In a robot joint a lip seal spins round a slow aluminium tube and keeps the reducer's grease in. The seal needs a proper track to run on.

- The tube is Ø18, 89 to 100 mm long, and grows from a flat flange face. Lengths count from that face.
- The seal is 20 x 26 x 3 mm. Its lip is Ø19.7 when free and runs at 1.6 mm.
- It turns at up to 3,300 rpm, in grease.
- At assembly the whole tube is pushed blind through the seal; the lip must not be scraped or folded.
- From 3.7 mm on, a turning bore of Ø21.2 surrounds the tube. At 8.7 mm, at the earliest, a shaft with a Ø19.5 bore begins.
- Three joints in each arm use it: 6,000 a year.

At 3,300 rpm the lip rubs at π × 0.02 × 55 = 3.5 m/s, which calls for a hard, ground track. The sleeve is turned from 100Cr6 bar, hardened, and ground inside and out.

A separate track of Ø20 also solves the assembly. The Ø18 tube passes through the free lip with 0.85 mm to spare all round, and only the last few millimetres touch it. There a 15° lead-in, 1.8 mm long, starts at Ø19.0, under the lip's free size, and spreads it gently.

The track itself is 3.2 mm long, so the lip at 1.6 mm runs in its middle. The whole sleeve is 5 mm long and ends well before the shaft.

The bore is Ø18.05. That leaves 0.025 mm a side for adhesive, with no press force on a wall less than 1 mm thick.

The part in CadQuery (millimetres):

```python
"""Arm seal sleeve. The tube seal's track, bonded at the tube's root. The whole tube passes inside the seal's lip, which only the sleeve's lead-in spreads."""

import math
import cadquery as cq

BOND = 0.025  # a side, in bonded seats
SLEEVE_TRACK, SLEEVE_LEAD, SLEEVE_SLOPE = 3.2, 1.8, 15  # the tube seal's hardened sleeve: its ground track, and the length and angle of its lead-in
ARM_KIT = dict(tube=9, sleeve=10)


def tan(angle):
    return math.tan(math.radians(angle))


outer, inner, end = ARM_KIT["sleeve"], ARM_KIT["tube"] + BOND, SLEEVE_TRACK + SLEEVE_LEAD

sleeve = (
    cq.Workplane("XZ")
    .polyline([
        (outer, 0),
        (outer, SLEEVE_TRACK),
        (outer - SLEEVE_LEAD * tan(SLEEVE_SLOPE), end),
        (inner, end),
        (inner, 0),
    ])
    .close()
    .revolve(360, (0, 0, 0), (0, 1, 0))
)

result = sleeve
```
